A servo motor's front bearing has to be held in its housing and screened from dirt by one piece, seen by the customer. Measure forward from the bearing's front face, in mm.

- A loose spacer ring lies on the bearing's outer ring. Its front face is at 2.5, from radius 14.5 to 16.45, and its outer edge is bevelled by 1 to radius 17.45. Push on this face only.
- The housing has a recess 47.6 across with its floor at 0.1. Stay 0.4 above the floor, so that the clamp always reaches the bearing.
- Three M2 threads in that floor, at radius 21, 120° apart. Screw heads are 4 across and 1.6 high.
- The shaft is 15 across and turns at up to 4500 rpm. Its circlip reaches radius 11.0 and stands at up to 1.
- Nothing, screw heads included, may pass 4.0.

The rotor pushes outward with 167 N. Yearly need: 30,000.

The piece must press on a raised ring while its screws pull on a lower rim, so a dished plate does both jobs. It is stamped from 0.8 mm DC01 steel, drawn and pierced, then painted black because it shows and would rust.

The rim's underside sits at 0.5 mm, 0.4 mm above the recess floor. From there the plate rises 2 mm to a narrow flat that bears on the spacer at 2.5 mm. A further 0.5 mm step lifts the centre clear, so no force goes astray near the shaft. Inside bends of 0.8 mm suit the sheet and clear the spacer's bevel.

The top reaches 3.8 mm and the screw heads 2.9 mm, both below the 4.0 mm limit. The 16 mm bore leaves a 0.5 mm gap round the shaft: it keeps out coarse dirt without rubbing, but it is no seal. At 47.4 mm across, the plate drops into its recess with 0.1 mm a side.

The part in CadQuery (millimetres):

```python
"""Bearing plate."""

from math import acos, cos, radians, sin
import cadquery as cq

CLEAR = {2: 2.4, 2.5: 2.9, 3: 3.4}
PLATE_SCREW_R = 21
PLATE_D = 47.4
PLATE_T = 0.8
PLATE_BORE = 16
PLATE_BEND = 0.8
PLATE_STEPS = ((14.2, 0.5), (16.6, 2))  # each step: the radius where it starts, and its drop


def polar(r, angle):
    return r * cos(radians(angle)), r * sin(radians(angle))


PLATE_SCREWS = [polar(PLATE_SCREW_R, 60 + 120 * k) for k in range(3)]


def plate_line(lift, start, end):
    """The points of the plate's profile from radius start to end: its underside (lift 0) or its face (lift PLATE_T). The rim lies on z = 0."""
    crest, root = PLATE_BEND + lift, PLATE_BEND + PLATE_T - lift
    z = sum(drop for _, drop in PLATE_STEPS) + lift
    points = [(start, z)]
    for r, drop in PLATE_STEPS:
        turn = acos(1 - drop / (crest + root))
        middle = (r + crest * sin(turn), z - crest * (1 - cos(turn)))
        points += [(r, z), middle]
        z -= drop
        points.append((r + (crest + root) * sin(turn), z))
    return points + [(end, z)]


def trace(profile, points):
    """Draw on along the points: a line, then two tangent arcs for each step, and a last line."""
    for i in range(1, len(points) - 1, 3):
        profile = (
            profile.lineTo(*points[i])
            .tangentArcPoint(points[i + 1], relative=False)
            .tangentArcPoint(points[i + 2], relative=False)
        )
    return profile.lineTo(*points[-1])


under, face = (plate_line(lift, PLATE_BORE / 2, PLATE_D / 2) for lift in (0, PLATE_T))
profile = trace(cq.Workplane("XZ").moveTo(*under[0]), under)
profile = trace(profile.lineTo(*face[-1]), face[::-1])
plate = profile.close().revolve(360, (0, 0), (0, 1))

screw_holes = cq.Workplane("XY").pushPoints(PLATE_SCREWS).circle(CLEAR[2] / 2).extrude(PLATE_T)

result = plate.cut(screw_holes)
```
